- Ceiling of a 52 mm high slot across the nose of a driverless floor scrubber. Two laser scanners look out through the slot.
- Datum: middle of the back wall's front face, at the wall's top edge.
- Back wall: 2 mm S235 steel, straight to 369 mm either side, then slanting back to 397 mm out and 33 mm behind.
- Scanners: bodies stand on top, heads hang through. Centres 296 mm either side and 47 mm ahead; heads 44 mm (right, seen from in front of the machine) and 37 mm (left). Each has two M4 screws, 32 mm either side of its centre.
- Both scanners must sit level and stay put when the nose cover comes off.
- The nose cover ends 4 mm above the datum. Stay within 111 mm ahead, and within 132 mm of the corner centres (263 mm out, 21 mm behind).
- Load: scanners under 0.2 kg each; a hand pressing 100 N on the front edge.
- Splashed with water; 300 a year.

The scanners have to stay on the chassis, so the ceiling is a steel shelf welded along the top of the back wall, and the cover slides off over it.

It is laser-cut from 3 mm S235. Three millimetres gives an M4 screw about four turns of thread, so the four scanner holes are tapped straight into the plate. It reaches 109 mm ahead of the wall. If only 100 mm of its width carried the 100 N hand, the bending stress would be 100 × 109 / 150 = 73 MPa. The 2 mm wall takes the same moment just under the weld, and is the weaker of the two: 100 × 109 / 67 = 163 MPa, still below the 235 MPa at which S235 yields.

The front corners have a 130 mm radius, which keeps them inside the cover's line. The rear edge follows the wall and its slanting ends, and passes the wall's rear face by 1 to 2 mm. The head holes are 45 and 38 mm, 0.5 mm clear all round. The plate is powder coated after welding.

The model, in build123d:

```python
"""Slot roof. Is welded on the slot's wall, and carries both scanners level.

The nose points to -y, and the plate is drawn from z = 0 up; the brief's datum lies at (0, -345, 0).
SLOT_Z, WAIST_Z and the height in scanner_place count from the floor instead.
"""

from math import radians, tan
from build123d import *

UP = (0, 0, 1)
CORNER_X, CORNER_Y = 263, -324  # centre of both front corners
WAIST_R = 146
WAIST_Z = (352, 397)
SLOT_Z = (274, 326)
SLOT_WALL_Y = -345
SLOT_ROOF_T = 3
SCANNER_AT, SCANNERS = (296, -392), {"right": (1, 44), "left": (-1, 37)}  # side, diameter


def tg(angle):
    return tan(radians(angle))


def outline(*corners):
    """A sketch through corners (u, v), or (u, v, radius) where they are rounded."""
    points = [c[:2] for c in corners]
    turn = sum(a[0] * b[1] - a[1] * b[0] for a, b in zip(points, points[1:] + points[:1]))
    with BuildSketch() as sketch:
        Polygon(*(points if turn > 0 else points[::-1]), align=None)
        for u, v, *radius in corners:
            if radius and radius[0] > 0:
                fillet(sketch.vertices().sort_by_distance((u, v, 0))[0], radius[0])
    return sketch.sketch


def both_sides(*corners):
    """The corners of a right half, and their mirror images."""
    return [*corners, *[(-u, *rest) for u, *rest in corners[::-1]]]


def drill(places, d, depth, above=1):
    """Holes in the part that is being built, from each place along its -z."""
    with Locations(*[place * Pos(0, 0, above) for place in places]):
        Cylinder(d / 2, depth + above, align=(Align.CENTER, Align.CENTER, Align.MAX), mode=Mode.SUBTRACT)


SLOT_CHAMFER = 58


def scanner_place(which):
    """Level, on the slot's roof."""
    return Pos(SCANNERS[which][0] * SCANNER_AT[0], SCANNER_AT[1], SLOT_Z[1] + SLOT_ROOF_T)


def plate(sketch, t, holes=(), taps=()):
    """Adds a flat plate to the part that is being built; holes and taps are (u, v, diameter)."""
    extrude(sketch, t, dir=UP)
    for u, v, d in (*holes, *taps):
        drill([Pos(u, v, t)], d, t)


SLOT_T = 2
SCANNER_FOOT = 8
SCANNER_SCREWS = (-32, 32)
scanner_seats = [scanner_place(which) * Pos(u, 0, SCANNER_FOOT) for which in SCANNERS for u in SCANNER_SCREWS]

r = round(WAIST_R - (WAIST_Z[0] - SLOT_Z[1]) / tg(SLOT_CHAMFER))
heads = [(s * SCANNER_AT[0], SCANNER_AT[1], d + 1) for s, d in SCANNERS.values()]
with BuildPart() as part:
    plate(outline(*both_sides((CORNER_X + r, CORNER_Y - r, r), (CORNER_X + r, -311, 2), (367, SLOT_WALL_Y + SLOT_T + 1, 5))), SLOT_ROOF_T, heads,
          [(p.position.X, p.position.Y, 4) for p in scanner_seats])

result = part.part
```
